An underwater servo's output horn is held on its splined shaft by one central M3 × 8 cap screw, whose head is 5.5 mm across and 3 mm high, and this part passes the screw's clamp of about 1 kN to the horn. It lies in a pocket 17.2 mm across and 4.4 mm deep in the horn's front face; the pocket's floor is open in the middle, 8.7 mm across with ribs that leave 7 mm clear, and the shaft ends 0.2 mm behind that floor, with 8 mm of thread. Nothing may stand out of the horn's face, since an arm is bolted flat on it; sea water reaches everything, and 400 are needed a year.

The screw's 5.5 head would drop through the 7 mm between the ribs, so the horn needs a thick washer that spans the opening.

I turn it from 6061-T6 and anodise it clear. At 17 across it drops into the pocket with 0.1 all round. If it were 4.4 thick, it would end level with the horn's face only at nominal size: with the usual ±0.1 on its thickness and on the pocket's depth it could stand 0.2 out, and the arm would not lie flat. So it is 4.2 thick, which leaves it 0.2 below the face, and level with it at worst. Its back rests on the horn and stays 0.2 clear of the shaft's end, so the whole clamp goes into the horn.

A recess 6.4 across and 3 deep sinks the head level with the cap's own face, and so 0.2 below the horn's; its mouth has a 0.7 chamfer. Under the head 1.2 remains. There 1,000 N shears π × 5.5 × 1.2 = 21 mm², or 48 MPa, which the alloy carries easily. The 3.4 hole clears the screw, which then reaches 6.6 into the shaft.

CAD program (OpenSCAD, mm):

```openscad
// Horn cap. The thick washer with which the centre screw clamps the horn on the shaft's shoulder.

$fn = 96;

BREAK = 0.3;
CAP_D = 17;
CAP_RECESS_D = 6.4;
CAP_MOUTH = 0.7;
CAP_T = 4.2;  // 0.2 thinner than the horn's pocket is deep, so that it never stands out
CAP_FLOOR = 1.2;
CAP_HOLE = 3.4;

module cap() {
    r = CAP_D / 2;
    recess_r = CAP_RECESS_D / 2;
    hole_r = CAP_HOLE / 2;
    c = BREAK / 2;

    rotate_extrude()
        polygon([
            [hole_r, 0],
            [r - c, 0],
            [r, c],
            [r, CAP_T - c],
            [r - c, CAP_T],
            [recess_r + CAP_MOUTH, CAP_T],
            [recess_r, CAP_T - CAP_MOUTH],
            [recess_r, CAP_FLOOR],
            [hole_r, CAP_FLOOR]
        ]);
}

cap();
```
